- Closes one open vertical corner of a folded electrical cabinet, from inside.
- Datum: the cabinet's underside and the corner where the two walls' inner faces would meet.
- Walls and floor are 1.5 mm sheet. Each wall stops 3 mm short of the datum corner.
- The floor's bends have a 1.5 mm inside radius. At the corner the floor is cut away too, to 3 mm inside both walls' inner faces.
- The walls end 206 mm above the underside, where a foam lid gasket 8 mm wide bears on them. It must find support across the corner too.
- A mounting plate inside stands 15.5 mm from one wall and 25.5 mm from the other.
- No structural load; humid air and dripping water must stay out.
- 20 pieces yearly.

Two walls at right angles with a gap between them suit a length of standard angle. I take 20 × 20 × 3 mm in 6063-T6, sawn to 203 mm and tumbled to remove the burrs. No holes are needed, because polyurethane sealant both bonds it and closes the joint.

Each leg passes the 3 mm gap and still overlaps its wall by 17 mm, a broad band for the sealant. The 3 mm thickness stays well clear of the mounting plate.

The angle starts 3 mm above the underside. That is the sheet's 1.5 mm plus the 1.5 mm bend radius, so its square end does not ride up on the bend; sealant fills the 1.5 mm left below it. The heel just covers the 3 × 3 mm opening in the floor, with no overlap at the opening's inner corner. So the sealant must also plug that opening, and run as a fillet along the foot of the angle inside. It ends level with the walls at 206 mm, and its top edge carries the gasket round the corner.

The part in build123d (millimetres):

```python
"""Corner angle."""

import functools
from build123d import *

UP = (0, 0, 1)
RIGHT = (1, 0, 0)
AHEAD = (0, 1, 0)
CABINET_H = 210
CABINET_T = 1.5
GASKET_T = 2.5
TUB_H = CABINET_H - CABINET_T - GASKET_T
CHOCK = 20
CHOCK_T = 3


def outline(points):
    """A face through corners (x, y), or (x, y, radius) where they are rounded."""
    with BuildSketch() as face:
        Polygon(*[p[:2] for p in points], align=None)
        for x, y, r in [p for p in points if len(p) == 3]:
            fillet(face.vertices().sort_by_distance((x, y, 0))[0], r)
    return face.sketch


def prism(face, reach, axis="z", mode=Mode.ADD, taper=0):
    """Extrudes a face between two places on an axis. Its x and y become y and z (axis x), x and z (axis y), or stay."""
    plane, way = {"x": (Plane.YZ.offset(reach[0]), RIGHT), "y": (Plane.XZ.offset(-reach[0]), AHEAD), "z": (Plane.XY.offset(reach[0]), UP)}[axis]
    extrude(face.moved(plane.location), amount=reach[1] - reach[0], dir=way, taper=taper, mode=mode)


def angle_section(foot=CHOCK, leg=CHOCK, t=CHOCK_T):
    return outline([(0, 0), (foot, 0), (foot, t), (t, t), (t, leg), (0, leg)])


@functools.cache
def make_corner_angle():
    with BuildPart() as corner:
        prism(angle_section(), (2 * CABINET_T, TUB_H))
    return corner.part


result = make_corner_angle()
```
